- Links a transformer's neutral bus bar to the customer's neutral cable and to the earth bond. Up to 125 A, plus short earth faults.
- Datum: the bus bar's contact face, which is upright and runs front to back, and its M10 bolt.
- A board faces forward at right angles to it, 30 mm ahead of the bolt. An M6 stud in it, 52 mm sideways from the contact face, supports the part.
- Further along the same line: the bond's M8 bolt at 92 mm and the cable lug's M10 bolt at 127 mm.
- The lug is 30 mm wide. Its lip, 4 mm deep, hooks over a square end 24 mm beyond its bolt.
- Bar and board may stand up to 3 mm off their nominal places relative to each other, front to back and sideways.
- A live terminal sits 60 mm above; keep 20 mm between bare parts.
- 300 a year.

The two mounting faces stand at right angles, so this is an angle, bent once from 5 mm copper. The thickness lets the 4 mm lip hook on without reaching past the back. The 30 mm width matches the lug and leaves about 30 mm to a similar terminal above. The full section carries 125 / 150 = 0.83 A/mm²; beside an 11 mm hole it is 1.3.

Errors of 3 mm would bend the bar or strain the board if all holes were round. So the bus bar's hole is a slot running front to back, and the stud's a slot running sideways, each with 3 mm of travel either way. The lug and the bond get plain holes, 11 and 9 mm, since they follow the terminal.

One leg is 151 mm long and ends square, 24 mm past the lug's bolt. The other is 50 mm. The bend's inside radius is 5 mm. Tin protects the joints.

The model, in FreeCAD:

```python
"""Neutral terminal. X0, with a hole of its own for the bond: lug M8.
The bus bar's contact face lies on x = 127, and its bolt at y = 115, z = 0. The front is toward -y, and z points up."""

import math

import FreeCAD as App
import Part
from FreeCAD import Vector

M6, M8, M10 = 6, 8, 10
BULKHEAD_Y = 150
BUS_T = 5
BUS_X = 127
LAP_Y = 115  # the bolt in each bar's front end
LONG_STANDOFF_L = 55
BOARD_T = 10
SECONDARY_BACK = BULKHEAD_Y - LONG_STANDOFF_L
SECONDARY_FACE = SECONDARY_BACK - BOARD_T
LOAD_FACE = SECONDARY_FACE - BUS_T
LOAD_TERMINAL_W, LAP_END, TERMINAL_FLOAT = 30, 15, 3
BUS_FIX_X = 75
NEUTRAL_LUG_X = 0
BOND_X = 35
LARGE_LUG = dict(reach=24)  # lug M10, 6 AWG to 300 kcmil
CLEAR = {M6: 6.6, M8: 9, M10: 11}


def bent_section(start, corner, end, t, r):
    """Section of a strip with a square left bend of inside radius r. One face follows the points, and the metal lies to their left."""
    way_in = (corner - start).normalize()
    way_out = (end - corner).normalize()
    center = corner + (way_out - way_in) * (r + t)
    middle = (way_in - way_out) * math.sqrt(0.5)
    outer_a, outer_b = center - way_out * (r + t), center + way_in * (r + t)
    inner_a, inner_b = center - way_out * r, center + way_in * r
    start_left = start + way_out * t
    end_left = end - way_in * t
    return Part.Face(Part.Wire([
        Part.LineSegment(start, outer_a).toShape(),
        Part.Arc(outer_a, center + middle * (r + t), outer_b).toShape(),
        Part.LineSegment(outer_b, end).toShape(),
        Part.LineSegment(end, end_left).toShape(),
        Part.LineSegment(end_left, inner_b).toShape(),
        Part.Arc(inner_b, center + middle * r, inner_a).toShape(),
        Part.LineSegment(inner_a, start_left).toShape(),
        Part.LineSegment(start_left, start).toShape(),
    ]))


def slot(center, along, through, length, width):
    """A slot of this length between its end centres, extruded by the vector through."""
    side = Vector(0, 0, width / 2)
    a = center - along * (length / 2)
    b = center + along * (length / 2)
    profile = Part.Wire([
        Part.LineSegment(a - side, b - side).toShape(),
        Part.Arc(b - side, b + along * (width / 2), b + side).toShape(),
        Part.LineSegment(b + side, a + side).toShape(),
        Part.Arc(a + side, a - along * (width / 2), a - side).toShape(),
    ])
    return Part.Face(profile).extrude(through)


def secondary_terminal(lug_x, *more_bolts):
    """An angle from a bus bar across the secondary board: lug M10. Its slots take up where bar and board have come to stand."""
    z = -LOAD_TERMINAL_W / 2
    path = [Vector(lug_x - LARGE_LUG["reach"], LOAD_FACE, z), Vector(BUS_X, LOAD_FACE, z), Vector(BUS_X, LAP_Y + LAP_END, z)]
    terminal = bent_section(*path, BUS_T, BUS_T).extrude(Vector(0, 0, LOAD_TERMINAL_W))
    holes = [
        Part.makeCylinder(CLEAR[bolt] / 2, BUS_T, Vector(x, LOAD_FACE, 0), Vector(0, 1, 0))
        for x, bolt in ((lug_x, M10), *more_bolts)
    ]
    holes.append(slot(Vector(BUS_FIX_X, LOAD_FACE, 0), Vector(1, 0, 0), Vector(0, BUS_T, 0), 2 * TERMINAL_FLOAT, CLEAR[M6]))
    holes.append(slot(Vector(BUS_X, LAP_Y, 0), Vector(0, 1, 0), Vector(-BUS_T, 0, 0), 2 * TERMINAL_FLOAT, CLEAR[M10]))
    return terminal.cut(holes)


result = secondary_terminal(NEUTRAL_LUG_X, (BOND_X, M8))
Part.show(result)
```
